This part joins a 1 kW servo motor to its bracket and carries the front bearing. Datum: mounting face z = 0, motor side positive, shaft axis at the centre.

- Bracket: 130 mm square; pilot 110 h7, 6 mm high; four M8 screws on a 145 circle at 45°, 13 mm heads on the motor side
- Housing: end face at z = 17, bore 122 H7 and 5.5 deep, O-ring 119 x 1.5; M5 threads at (-36, -59) and each quarter turn; one 4 mm dowel at (36, -61), standing out 4 mm
- Bearing: 52 x 15, from z = 4
- Retainer plate on the bearing: M4 threads on a 60 circle at 45°, screwed from the front, with a bonded sealing washer 7 mm across and 1 mm thick under each head to keep dust out of the through holes; two 3 mm pins on that circle at 90° and 270°
- Seal 40 x 7 on a 25 mm shaft; a circlip below the bearing sweeps 33 mm
- Winding ends from z = 17.6, outside radius 36

The bearing carries 721 N radially and 332 N axially. Wood dust, IP65. 10,000 a year.

Bearing, seal, pilot and spigot must share one axis, while the rest only has to be stiff and light. So I die-cast the body in A380 and turn the fits from both sides.

The outer ring sits in a 52 mm bore and stands 0.2 mm proud of its boss at z = 18.8, so the retainer clamps the ring and not the casting. A 36 mm web bore lets the circlip pass and parts bearing from seal.

Solid blocks would cast badly. A ribbed trough round the boss and a ribbed recess in the pilot leave a 4 mm web between them. The mounting face is cored 4 mm deep and bears on its rim, a land round the pilot and four bosses, so little of it needs turning.

The M5 heads sit in pockets 7.5 mm deep, 2.5 mm clear of the bracket, with at least 6.5 mm of metal under them. The spigot's groove leaves 1.2 mm for the 1.5 mm O-ring, a 20 % squeeze. The retainer pins' holes are reamed to 2.98 mm, so that they grip.

The part in CadQuery (millimetres):

```python
"""Front flange."""

from math import cos, radians, sin, sqrt, tan
import cadquery as cq

SIDE, CORNER_D, FLANGE_T = 130, 165, 11.5
MOUNT_PCD, MOUNT_HOLE, PILOT_D, PILOT_H = 145, 9, 110, 6  # the 130 servo frame's mounting face, pilot h7
PILOT_PLAY = 0.02
FLANGE_H = 17
CHANNEL, CHANNEL_STEPS = 42.5, ((39, 1.5), (41.5, 4))  # the corner channel's wall, and the steps of its edge
TIE_AT, POCKET_W, POCKET_H = (-36, -59), 12, 7.5  # the housing screws, one to each face
FACE_RIM, FACE_LAND_D, FACE_RECESS = 2.5, 118, 4  # the flange face's recess
FACE_SLOT, FACE_POCKETS = ((20, -59.8), 10, 4.4), (((35.5, -57), 9), ((-38.5, -49), 4.5))  # cored in the flange face
LOBE_AT, LOBE_POCKET = (36, -54.5), 6.4  # cored in the joint faces
DOWEL_AT = (36, -61)
DOWEL_HOLE = 4.2
DOWEL_L = 10
DOWEL_IN = 6
DRAFT = 1
CORE_DRAFT = 2
STOCK = 0.5
RIB = 3.5
SPIGOT_D = 122
SPIGOT_L = 5
SPIGOT_PLAY = 0.03
SPIGOT_BORE = 115
GLAND_D = 119.6
GLAND_W = 2
GLAND_AT = 1.6
FRONT_BEARING = (25, 52, 15)
SEAL = (25, 40, 7)
FRONT_BEARING_Z = 4
FRONT_BOSS_D, FLANGE_FLOOR, WEB_BORE, RELIEF_D, PILOT_RECESS = 60, 3, 36, 44, (25, 50, 5)
RETAINER_PCD = 60
NIP = 0.2
RETAINER_PIN_D = 3
RETAINER_PIN_IN = 5
RETAINER_PIN_ANGLES = (90, 270)
RETAINER_PIN_SEAT = 2.98  # reamed undersize, since only its grip keeps a pin from the rotor
RETAINER_Z = FRONT_BEARING_Z + FRONT_BEARING[2]
BOSS_Z = RETAINER_Z - NIP  # the outer ring stands proud, so the retainer clamps it
DIAGONALS = range(45, 360, 90)
CLEAR = {2: 2.4, 2.5: 2.9, 3: 3.4, 4: 4.5, 5: 5.5}


def lean(height, angle=DRAFT):
    return height * tan(radians(angle))


def turned(point, angle):
    c, s = cos(radians(angle)), sin(radians(angle))
    return (point[0] * c - point[1] * s, point[0] * s + point[1] * c, *point[2:])


def polar(radius, angles):
    return [turned((radius, 0), a) for a in angles]


RETAINER_PINS = polar(RETAINER_PCD / 2, RETAINER_PIN_ANGLES)
TIE_POINTS = [turned(TIE_AT, a) for a in range(0, 360, 90)]


def level(z):
    return cq.Workplane("XY", origin=(0, 0, z))


def outline(corners, workplane):
    """A closed wire through (x, y) or (x, y, radius) corners."""
    points, bends = [cq.Vector(c[0], c[1], 0) for c in corners], []
    for k, (corner, point) in enumerate(zip(corners, points)):
        back, on = ((points[(k + step) % len(points)] - point).normalized() for step in (-1, 1))
        radius, half = sum(corner[2:]), back.getAngle(on) / 2
        reach = radius / tan(half)
        bends.append([point + back * reach, point + (back + on).normalized() * (radius / sin(half) - radius), point + on * reach] if radius else [point])
    start = bends[0][-1]
    wire = workplane.moveTo(start.x, start.y)
    for bend in bends[1:] + bends[:1]:
        wire = wire.lineTo(bend[0].x, bend[0].y)
        if len(bend) > 1:
            wire = wire.threePointArc((bend[1].x, bend[1].y), (bend[2].x, bend[2].y))
    return wire.close()


def section(*corners):
    """Half a section in (radius, z), to revolve."""
    return outline(corners, cq.Workplane("XZ"))


def cones(points, z, bottom, top, height):
    cone = cq.Solid.makeCone(bottom, top, height)
    return level(z).pushPoints(points).eachpoint(lambda loc: cone.moved(loc), True)


def on_each_side(tool):
    """The tool repeated on the four sides of the flange."""
    return cq.Workplane().newObject([tool.rotate((0, 0, 0), (0, 0, 1), a).val() for a in range(0, 360, 90)])


def squared(side, d):
    """A square with its corners cut to a circle."""
    return cq.Sketch().rect(side, side).circle(d / 2, mode="i")


def frame_corners():
    """The motor's section: a tube squared up by fins, with a key channel in each corner."""
    face = -SIDE / 2
    (x1, drop1), (x2, drop2) = CHANNEL_STEPS
    eighth = [(x1, face, 0.6), (x1, face + drop1, 0.5), (x2, face + drop1, 1.2), (x2, face + drop2, 0.4),
              (CHANNEL, face + drop2, 0.5), (CHANNEL, -sqrt(face ** 2 - CHANNEL ** 2), 0.8)]
    crown = (0.15 - face) / sqrt(2)
    quarter = [*eighth, (crown, -crown, 50), *[(-y, -x, r) for x, y, r in reversed(eighth)]]
    return [turned(c, a) for a in range(0, 360, 90) for c in quarter]


def spigot_cut():
    """What the lathe takes round a spigot that stands on z = 0 and points up."""
    r, g = (SPIGOT_D - SPIGOT_PLAY) / 2, GLAND_D / 2
    return [(r, 0), (r, GLAND_AT), (g, GLAND_AT), (g, GLAND_AT + GLAND_W), (r, GLAND_AT + GLAND_W),
            (r, SPIGOT_L - 0.5), (r - 0.5, SPIGOT_L), (SIDE, SPIGOT_L), (SIDE, 0)]


def lobe_cores(z):
    """A pocket in each lobe of a joint face; those that take a screw run out round its shank."""
    reach, width = LOBE_AT[1] - TIE_AT[1], LOBE_POCKET + 0.2
    return on_each_side(
        level(z)
        .pushPoints([LOBE_AT]).circle(LOBE_POCKET / 2)
        .pushPoints([(TIE_AT[0], TIE_AT[1] + reach / 2)]).slot2D(reach + width, width, 90)
        .extrude(-3.5, taper=3)
    )


def flange_face_cores():
    """The flange bears on its rim, a land round the pilot and four bosses; the rest of its face is cored out."""
    depth, ((x, y), length, width) = FACE_RECESS + STOCK, FACE_SLOT
    cores = level(-STOCK).placeSketch(squared(SIDE - 2 * FACE_RIM, CORNER_D - 2 * FACE_RIM)).extrude(depth, taper=3)
    for places, r in (([(0, 0)], FACE_LAND_D / 2), (polar(MOUNT_PCD / 2, DIAGONALS), MOUNT_HOLE - 0.5)):
        cores = cores.cut(cones(places, -STOCK, r - lean(depth, 3), r, depth))
    pockets = level(-STOCK).pushPoints([(x, y), (-x, y)]).slot2D(length + width, width)
    for at, d in FACE_POCKETS:
        pockets = pockets.pushPoints([at]).circle(d / 2)
    return cores.union(on_each_side(pockets.extrude(FLANGE_T - 1, taper=CORE_DRAFT)))


def front_flange_casting():
    top, boss_top, floor = FLANGE_H + SPIGOT_L, BOSS_Z + STOCK, PILOT_RECESS[2] - PILOT_H
    pilot, spigot, inner, boss = PILOT_D / 2 + STOCK, SPIGOT_D / 2 + STOCK, SPIGOT_BORE / 2, FRONT_BOSS_D / 2
    bore, seal, web = FRONT_BEARING[1] / 2 - 0.3, SEAL[1] / 2 - 0.3, WEB_BORE / 2 - STOCK
    plate = squared(SIDE, CORNER_D).vertices().fillet(2).reset()
    casting = level(FLANGE_T).placeSketch(plate).extrude(-(FLANGE_T + STOCK), taper=DRAFT)
    casting = casting.union(outline(frame_corners(), level(FLANGE_T)).extrude(FLANGE_H + STOCK - FLANGE_T, taper=DRAFT))
    casting = casting.union(section((0, -PILOT_H), (pilot - 0.15, -PILOT_H), (pilot, 0), (spigot, FLANGE_T), (spigot, FLANGE_H),
                                    (spigot - 0.15, top), (0, top)).revolve())
    # Room for the coil ends round the bearing boss
    casting = casting.cut(section((0, boss_top), (boss, boss_top), (boss + lean(boss_top, CORE_DRAFT), FLANGE_FLOOR, 2),
                                  (inner - lean(top, CORE_DRAFT), FLANGE_FLOOR, 3), (inner, top), (0, top)).revolve())
    casting = casting.union(
        level(FLANGE_FLOOR - 1)
        .polarArray((boss + inner) / 2, 0, 360, 8).rect(inner - boss + 2, RIB)
        .extrude(FLANGE_T - FLANGE_FLOOR + 3, taper=CORE_DRAFT)
    )
    boss_height = boss_top - FLANGE_FLOOR + 1
    casting = casting.union(cones(polar(RETAINER_PCD / 2, DIAGONALS), FLANGE_FLOOR - 1, 5.1, 4.5, boss_height))
    casting = casting.union(cones(RETAINER_PINS, FLANGE_FLOOR - 1, 3.6, 3, boss_height))
    # Ribbed recess in the pilot
    r0, r1 = PILOT_RECESS[:2]
    casting = casting.cut(section((r0 - 0.3, -PILOT_H), (r0, floor, 0.8), (r1, floor, 1.5), (r1 + 0.3, -PILOT_H)).revolve())
    casting = casting.union(
        level(floor + 0.5)
        .polarArray((r0 + r1) / 2, 0, 360, 4).rect(r1 - r0 + 3, RIB)
        .extrude(-(PILOT_RECESS[2] - 0.5), taper=3)
    )
    seal_floor, bearing_floor = SEAL[2] - PILOT_H - STOCK, FRONT_BEARING_Z + STOCK
    casting = casting.cut(section((0, -PILOT_H), (seal, -PILOT_H), (seal - 0.3, seal_floor, 0.8), (web, seal_floor), (web + 0.2, bearing_floor),
                                  (bore - 0.45, bearing_floor, 0.8), (bore, boss_top), (0, boss_top)).revolve())
    # Pockets for the heads of the housing screws, open to the sides
    casting = casting.cut(on_each_side(
        level(-STOCK)
        .pushPoints([(TIE_AT[0], TIE_AT[1] - POCKET_W / 2 - 0.5)]).slot2D(2 * POCKET_W, POCKET_W, 90)
        .extrude(POCKET_H + STOCK, taper=3)
    ))
    # Cored out from both faces, with leads for the drills
    casting = casting.cut(flange_face_cores())
    casting = casting.cut(lobe_cores(FLANGE_H + STOCK))
    casting = casting.cut(cones(polar(RETAINER_PCD / 2, DIAGONALS), floor, CLEAR[4] / 2 - 0.2, CLEAR[4] / 2 - 0.7, 10))
    return casting.cut(cones(polar(MOUNT_PCD / 2, DIAGONALS), -STOCK, MOUNT_HOLE / 2 - 0.2, MOUNT_HOLE / 2 - 0.7, FLANGE_T + STOCK))


def flange_bores():
    """Seal seat from the front, and bearing seat from the rear."""
    seal, seat, web, floor = SEAL[1] / 2, FRONT_BEARING[1] / 2, WEB_BORE / 2, SEAL[2] - PILOT_H
    return ([(seal + 0.5, -PILOT_H), (seal, 0.5 - PILOT_H), (seal, floor), (web, floor)],
            [(seat + 0.5, BOSS_Z), (seat, BOSS_Z - 0.5), (seat, FRONT_BEARING_Z), (RELIEF_D / 2, FRONT_BEARING_Z),
             (RELIEF_D / 2, FRONT_BEARING_Z - 0.5), (web, FRONT_BEARING_Z - 0.5)])


front, rear = flange_bores()
pilot = (PILOT_D - PILOT_PLAY) / 2
clear = RETAINER_PCD / 2 + 6
flange = (
    front_flange_casting()
    .cut(section((pilot, 0), (pilot, 0.8 - PILOT_H), (pilot - 0.8, -PILOT_H), (SIDE, -PILOT_H), (SIDE, 0)).revolve())
    .cut(section(*[(r, z + FLANGE_H) for r, z in spigot_cut()]).revolve())
    .cut(section((0, -PILOT_H), *front, *reversed(rear), (clear, BOSS_Z), (clear, BOSS_Z + 1), (0, BOSS_Z + 1)).revolve())
)
for points, z, d, depth in (
    (polar(MOUNT_PCD / 2, DIAGONALS), RETAINER_Z, MOUNT_HOLE, RETAINER_Z + 1),
    (TIE_POINTS, RETAINER_Z, CLEAR[5], FLANGE_H),
    (polar(RETAINER_PCD / 2, DIAGONALS), RETAINER_Z, CLEAR[4], RETAINER_Z + PILOT_H),
    ([DOWEL_AT], FLANGE_H, DOWEL_HOLE, DOWEL_L - DOWEL_IN + 1),
    (RETAINER_PINS, BOSS_Z, RETAINER_PIN_SEAT, RETAINER_PIN_IN),
    (RETAINER_PINS, BOSS_Z, RETAINER_PIN_D - 0.2, RETAINER_PIN_IN + 1),
):
    flange = flange.cut(level(z).pushPoints(points).circle(d / 2).extrude(-depth))

result = flange
```
